A 4 mm plastic pane sits behind an opening in a steel hood, and something has to hold it evenly against the sheet. The opening is 588 x 487 mm; take its edges as zero. The pane reaches 24 mm past them all round. Eight M4 studs stand 12 mm out from the edges, at the four corners and the middle of each side, and end 6 mm behind the pane. The nuts are 7 mm across flats and 3.2 high.

The pane's stud holes are 7 mm wide because it grows with heat, so a nut alone would bear only on its corners. Seen from outside, nothing but the pane should show in the opening. Magnets sit 29 mm below the opening. One per machine, 60 a year.

A ring under the nuts bridges the pane's wide holes and spreads each nut's grip over the plastic round them. The nuts stand up to 306 mm apart, and between them a flat strip presses little. But 22 x 2 mm of steel is about ten times as stiff as the pane's own 24 x 4 mm border, and keeps that from bowing away from the sheet. I cut it from 2 mm DC01 sheet by laser, flat, and paint it black. Ring and nut need 5.2 mm of the 6 mm of stud.

Outside it matches the pane, 24 mm past the opening with 8 mm corners, and so stays clear of the magnets. Inside it stops 2 mm short of the opening's edge, which hides it from the front even if it sits slightly off. That leaves a border 22 mm wide.

The stud holes are 4.5 mm. They keep the ring in place while the pane beneath it can still creep as it warms.

The model, in CadQuery:

```python
"""Window frame, drawn where it sits in the machine: x and y from the machine's middle, y toward its rear, z up from the floor.
The opening's edges lie at x = -318 and 270 and at z = 1157 and 1644, the pane's back at y = -856."""

import cadquery as cq

CLEARANCE = {3: 3.4, 4: 4.5, 5: 5.5, 6: 6.6, 8: 9, 10: 11, 12: 13.5}

SHEET = 2
BAY_X = -24
HOOD_Y = -862
WINDOW_X, WINDOW_Z, PANE, PANE_LAP = (BAY_X - 294, BAY_X + 294), (1157, 1644), 4, 24
WINDOW_STUDS = [(x, z) for x in (WINDOW_X[0] - 12, BAY_X, WINDOW_X[1] + 12)
                for z in (WINDOW_Z[0] - 12, sum(WINDOW_Z) / 2, WINDOW_Z[1] + 12) if (x, z) != (BAY_X, sum(WINDOW_Z) / 2)]

y = HOOD_Y + SHEET + PANE


def pane_slab(lap, r):
    """A sheet that laps the window's opening on all sides, with rounded corners."""
    return (
        cq.Workplane("XZ", origin=(0, y + SHEET, 0))
        .center(BAY_X, sum(WINDOW_Z) / 2)
        .rect(WINDOW_X[1] - WINDOW_X[0] + 2 * lap, WINDOW_Z[1] - WINDOW_Z[0] + 2 * lap)
        .extrude(SHEET)
        .edges("|Y")
        .fillet(r)
    )


stud_holes = (
    cq.Workplane("XZ", origin=(0, y + SHEET, 0))
    .pushPoints(WINDOW_STUDS)
    .circle(CLEARANCE[4] / 2)
    .extrude(SHEET)
)

frame = pane_slab(PANE_LAP, 8).cut(pane_slab(2, 4)).cut(stud_holes)

result = frame
```
